Where the cord leaves a hand-held game controller, it is pulled, bent and swung all day. This part protects it there. Measure from the housing's outer face, in mm.
- The wall is 2.2 thick, with a round hole of 9.4 that the housing's seam cuts in half. The two halves close over the part. Inside, a side wall of the housing starts beside the hole, about 5.5 from its axis along the seam, and slopes away from that axis at 40°.
- The cord is a pair of PVC-jacketed leads, 4.6 and 3.0 across, joined side by side to 7.2 overall, lying in the plane of the seam.
- A pull of 60 N, straight out, must go into both housing halves and not to the connector inside.
- The cord may not kink at the wall, nor turn or slide in the part.
- Indoor use, handled by children.
- 300,000 a year.

The part has to grip a two-lobed cord and still bend with it. I mould soft TPU straight over the cord, because it bonds to the PVC jacket and fills the groove between the leads. The bond covers about 437 mm², so 60 N gives 0.14 MPa.

A neck of 9.6 in the 9.4 hole is squeezed when the halves close, and leaves 1.2 of rubber round the cord. Its section is about 49 mm², or 1.2 MPa under the pull. Behind the wall sits a flange, 2 thick, 15 across the seam and 10.6 along it. It reaches well into both halves, and its oblong shape helps to stop turning, as the outer edge of one long side then meets the housing's side wall.

Outside, a cone 17 long falls from 13.2 to 10.4 across. Six round ribs, 2.1 wide, stand 0.6 proud of a thinner core, so the cone grows more flexible toward its tip and spreads the bend. The tool splits through both leads.

CAD program (CadQuery, mm):

```python
"""Strain relief. A ribbed cone along z; behind the housing's outer face at z = 0, a neck that its halves clamp, and a flange."""

import cadquery as cq

WALL = 2.2
PLAY = 0.1
USB_CORD, VIDEO_CORD = 4.6, 3
TWIN = [(USB_CORD, VIDEO_CORD / 2 - 0.2), (VIDEO_CORD, 0.2 - USB_CORD / 2)]  # the two leads: diameter, offset
RELIEF_LONG, RELIEF_ROOT, RELIEF_TIP, RELIEF_RIBS, RELIEF_BEAD = 17, 13.2, 10.4, 6, 2.1
RELIEF_NECK, RELIEF_NECK_LONG, RELIEF_FLANGE = 9.6, WALL + 2 * PLAY, (15, 10.6, 2)
CORD_ENDS = (-6, RELIEF_LONG + 0.5)


def make_cord():
    """The length of the twin cord over which the strain relief is moulded."""
    cord = cq.Workplane("XY")
    for d, x in TWIN:
        lead = (
            cq.Workplane("XY", origin=(x, 0, CORD_ENDS[0]))
            .circle(d / 2)
            .extrude(CORD_ENDS[1] - CORD_ENDS[0])
        )
        cord = cord.union(lead)
    return cord


back = RELIEF_NECK_LONG
radius = lambda z: (RELIEF_ROOT + (RELIEF_TIP - RELIEF_ROOT) * z / RELIEF_LONG) / 2

relief = (
    cq.Workplane("XZ")
    .polyline([
        (0, -back),
        (RELIEF_NECK / 2, -back),
        (RELIEF_NECK / 2, 0),
        (radius(0) - 0.6, 0),
        (radius(RELIEF_LONG) - 0.6, RELIEF_LONG),
        (0, RELIEF_LONG),
    ])
    .close()
    .revolve(360, (0, 0), (0, 1))
)
for k in range(RELIEF_RIBS):
    z = RELIEF_BEAD / 2 + k * (RELIEF_LONG - RELIEF_BEAD) / (RELIEF_RIBS - 1)
    bead = (
        cq.Workplane("XY", origin=(0, 0, z - RELIEF_BEAD / 2))
        .circle(radius(z))
        .extrude(RELIEF_BEAD)
        .edges("%CIRCLE")
        .fillet(0.9)
    )
    relief = relief.union(bead)

flange = (
    cq.Workplane("XY", origin=(0, 0, -back))
    .rect(RELIEF_FLANGE[1], RELIEF_FLANGE[0])
    .extrude(-RELIEF_FLANGE[2])
    .edges("|Z")
    .fillet(3)
)

result = relief.union(flange).cut(make_cord())
```
